- First gear of a small four-stage planetary drive, turning with the motor.
- Motor shaft: 3 mm, with a straight knurl of twelve grooves; it stands 2.8 mm out of a 4.5 mm boss. The boss face is z = 0.
- Meshes with three planets at once: 15 teeth, module 0.5, 20°, shift 0.3, centres at 7.8 mm radius, between z = 0.03 and 3.03.
- The planets roll in a fixed 45-tooth ring, and the stage must give 4:1.
- A carrier disc turns from z = 3.05 on, at a quarter of the speed. The motor's length moves that distance by a tenth or so. Behind the planets is a fixed plate, its face at z = -0.2, with none, one or two loose 0.2 mm washers between, picked to set the stack's float. The places given are with one; with none, the disc can come to z = 2.8. Disc and pinion must never touch.
- Up to 11,100 rpm in grease; 41 N mm at peak, 60 N mm at the current limit.
- 1,000 a year.

A 4:1 stage in a 45-tooth ring needs 45 / 3 = 15 teeth. They take the planets' shift of 0.3, which suits the 7.8 mm centre distance and gives tips of 8.8 mm.

The load is small. Even at the current limit each tooth in mesh carries 60 / (3 × 3.9) = 5 N. So the gear is hobbed in 42CrMo4 and left unhardened, which avoids a furnace step and its distortion of the bore.

The bore is 2.98 mm, a 0.02 mm press on the shaft, where the knurl adds grip. Between bore and tooth roots there are 1.8 mm of steel. The width is 2.5 mm; with one washer behind the planets that keeps 0.55 mm to the carrier. With none it can fall to 0.3 mm, and to 0.2 mm after the motor's tenth. A pinion of 2.8 mm, as long as the shaft's end, would have nothing left without a washer, and a motor 0.1 mm too long would make the two rub. The shaft's end would rub in the same way, so the motor's designer is asked to shorten it from 2.8 to 2.5 mm, flush with the pinion. Chamfers at both ends help the press and the meshing.

The part in build123d (millimetres):

```python
"""Pinion."""

import math
from build123d import *

EDGE, LEAD_IN = 0.2, 0.3
PRESS = 0.02
MODULE, PRESSURE_ANGLE, BACKLASH = 0.5, 20, 0.03
SUN_TEETH = PLANET_TEETH = 15
SHIFT = 0.3
GEAR_TIP_D = MODULE * (SUN_TEETH + 2 + 2 * SHIFT)
GEAR_ROOT_D = MODULE * (SUN_TEETH - 2.5 + 2 * SHIFT)
PINION_W = 2.5  # 0.55 short of the carrier with one washer behind the planets, 0.3 with none, and 0.2 if the motor is also 0.1 too long
SHAFT_D = 3


def polar(r, angle):
    return (r * math.cos(math.radians(angle)), r * math.sin(math.radians(angle)))


def spaced(count, phase=0):
    return [phase + 360 * k / count for k in range(count)]


def half_section(*corners):
    """A turned piece's half section through (diameter, z) corners."""
    with BuildSketch(Plane.XZ) as section:
        Polygon(*[(d / 2, z) for d, z in corners], align=None)
    return section.sketch


def ring_section(bore, d, width, inner=0, outer=0):
    """The half section of a ring or disc with chamfers in the bore and outside."""
    outside = [(d - 2 * outer, 0), (d, outer), (d, width - outer), (d - 2 * outer, width)] if outer else [(d, 0), (d, width)]
    inside = [(bore + 2 * inner, width), (bore, width - inner), (bore, inner), (bore + 2 * inner, 0)] if inner else [(bore, width), (bore, 0)]
    return half_section(*outside, *inside)


def flank(teeth, shift, thinning, inner_d, outer_d, steps=4):
    """An involute flank as (radius, degrees from the tooth's middle), outward."""
    alpha = math.radians(PRESSURE_ANGLE)
    base = MODULE * teeth / 2 * math.cos(alpha)
    half = (math.pi / 2 + 2 * shift * math.tan(alpha) - thinning / MODULE) / teeth + math.tan(alpha) - alpha
    first, last = (math.sqrt(max((d / 2 / base) ** 2 - 1, 0)) for d in (inner_d, outer_d))
    rolls = [first + (last - first) * k / steps for k in range(steps + 1)]
    return [(base * math.hypot(1, t), math.degrees(half - t + math.atan(t))) for t in rolls]


GEAR_FLANK = (SUN_TEETH, SHIFT, BACKLASH, GEAR_ROOT_D, GEAR_TIP_D)


def toothed(teeth, shift, thinning, inner_d, outer_d):
    """The outline of a gear, or of the hole in an internal one, with a tooth on +x."""
    side, pitch = flank(teeth, shift, thinning, inner_d, outer_d), 360 / teeth
    with BuildSketch() as outline:
        with BuildLine():
            for a in spaced(teeth):
                rising, falling = ([polar(r, a + hand * off) for r, off in side] for hand in (-1, 1))
                Spline(rising)
                ThreePointArc(rising[-1], polar(outer_d / 2, a), falling[-1])
                Spline(falling[::-1])
                ThreePointArc(falling[0], polar(inner_d / 2, a + pitch / 2), polar(side[0][0], a + pitch - side[0][1]))
        make_face()
    return outline.sketch


with BuildPart() as pinion:
    extrude(toothed(*GEAR_FLANK), amount=PINION_W)
    revolve(ring_section(SHAFT_D - PRESS, GEAR_TIP_D + 2 * EDGE, PINION_W, EDGE, EDGE + LEAD_IN), Axis.Z, mode=Mode.INTERSECT)

result = pinion.part
```
